A small gear goes on the motor that turns the evaporator's flask. It drives an acetal wheel of 80 teeth, module 1, with a pressure angle of 20 degrees, whose axis is 50 mm away. The wheel's teeth are thinned by 0.1 mm.

Zero is the top of the motor's spinning rotor. Its 5 mm shaft stands up 15.5 mm from there and has a flat 0.5 mm deep along its upper 15 mm. The wheel's teeth lie between 8.5 and 15.5 mm. A plastic cover closes the space at 18 mm.

The motor gives 0.21 N m at up to 900 rpm, in both directions. The gear must not slip or creep along the shaft, and has to come off again if the motor is changed. It runs without grease in a dry, closed housing.

Yearly need: 1,500.

At 50 mm between axes, the wheel's 40 mm pitch radius leaves 10 mm, so the pinion has 20 teeth of module 1. That is above the 17 at which a plain 20 degree tooth starts to be undercut.

Each of its teeth meshes four times as often as one on the wheel, so the pinion is the metal half of the pair. Brass C360 runs dry against acetal and is quick to turn, ream and hob. The tooth force is 210 / 10 = 21 N on a width of 7 mm, which is little for brass. Thinning the teeth by 0.1 mm brings the backlash to 0.2 mm.

Below the teeth a 14 mm hub, 7 mm long, takes an M3 set screw. It presses on the shaft's flat, so the gear can't turn on the shaft, yet comes off with a key. The hub's 4.5 mm wall gives the screw its thread, and its smaller diameter lets the hob run out. It ends 1.5 mm above the rotor.

CAD program (build123d, mm):

```python
"""Pinion. The top of the motor's rotor, the brief's zero, is at z = 35.5 here."""

import math
from build123d import *

PITCH = {3: 0.5, 4: 0.7, 5: 0.8, 6: 1, 8: 1.25, 10: 1.5}
UP = (Align.CENTER, Align.CENTER, Align.MIN)
X = Vector(1, 0, 0)
MODULE = 1
PINION_TEETH = 20
BACKLASH = 0.1
GEAR_Z = 44
GEAR_W = 7


def polar(r, angle):
    return r * math.cos(math.radians(angle)), r * math.sin(math.radians(angle))


def corners(points):
    """(x, y), (x, y, radius) for a rounded corner, (x, y, xm, ym) for an arc to here: as a chain of (end, arc's middle or None)."""
    chain = []
    for k, p in enumerate(points):
        here = Vector(*p[:2])
        if len(p) == 3:
            a, b = [(Vector(*q[:2]) - here).normalized() for q in (points[k - 1], points[(k + 1) % len(points)])]
            half = math.acos(a.dot(b)) / 2
            reach = p[2] / math.tan(half)
            chain += [(here + a * reach, None), (here + b * reach, here + (a + b).normalized() * (p[2] / math.sin(half) - p[2]))]
        else:
            chain.append((here, Vector(*p[2:]) if len(p) == 4 else None))
    return chain


def outline(points, plane=Plane.XY):
    chain = corners(points)
    edges = [Edge.make_line(a, b) if mid is None else Edge.make_three_point_arc(a, mid, b)
             for (a, _), (b, mid) in zip(chain[-1:] + chain, chain) if (a - b).length > 1e-6]
    face = Face(Wire(edges))
    return plane * (face if face.normal_at().Z > 0 else -face)


def half_section(points):
    """Half a section, (radius, z), ready to revolve."""
    return outline(points, Plane.XZ)


def ring(d, bore, z0, z1):
    return half_section([(bore / 2, z0), (d / 2, z0), (d / 2, z1), (bore / 2, z1)])


def hole(at, along, d, depth, **more):
    return dict(at=list(Vector(at)), along=list(along), d=d, depth=depth, **more)


def tapped(at, along, m, depth):
    return hole(at, along, round(m - PITCH[m], 1), depth + 4 * PITCH[m], tap=m, tap_depth=depth)


def bores(holes):
    """What these holes take away; threads at their major diameter."""
    cuts = []
    for h in holes:
        mouth = Plane(h["at"], z_dir=h["along"])
        for d, depth in (h.get("ream", h["d"]), h["depth"]), (h.get("tap"), h.get("tap_depth")):
            if d:
                cuts.append(Solid.make_cylinder(d / 2, depth + 0.5, mouth.offset(-0.5)))
        if sink := h.get("countersink"):
            cuts.append(Solid.make_cone(sink / 2 + 0.5, 0, sink / 2 + 0.5, mouth.offset(-0.5)))
    return cuts


SHOULDER_Z = GEAR_Z + GEAR_W


def gear_plan(teeth):
    r = MODULE * teeth / 2
    base, root, tip = r * math.cos(math.radians(20)), r - 1.25 * MODULE, r + MODULE
    involute = lambda a: math.tan(a) - a
    half = lambda q: math.degrees((math.pi * MODULE / 2 - BACKLASH) / (2 * r) + involute(math.radians(20)) - involute(math.acos(min(base / q, 1))))
    low, points = root + 0.35 * MODULE, []
    for k in range(teeth):
        at = lambda q, side, more=0: polar(q, 360 * k / teeth + side * (half(q) + more))
        foot = math.degrees(0.2 * MODULE / root)
        points += [at(root, -1, foot), at(low, -1), at(tip, -1) + at(r, -1), at(tip, 1), at(low, 1) + at(r, 1), at(root, 1, foot)]
    return outline(points, Plane.XY.offset(GEAR_Z))


PINION_HUB = (14, 37)
MOTOR_SHAFT = 5
PINION_SCREW = [tapped((PINION_HUB[0] / 2, 0, PINION_HUB[1] + 3.5), -X, 3, 5.5)]
teeth = PINION_TEETH
hub = PINION_HUB
bore = MOTOR_SHAFT
holes = PINION_SCREW

with BuildPart() as gear:
    extrude(gear_plan(teeth), GEAR_W)
    revolve(ring(hub[0], 0, hub[1], GEAR_Z))
    Cylinder(bore / 2, SHOULDER_Z, align=UP, mode=Mode.SUBTRACT)
    if holes:
        add(bores(holes), mode=Mode.SUBTRACT)

result = gear.part
```
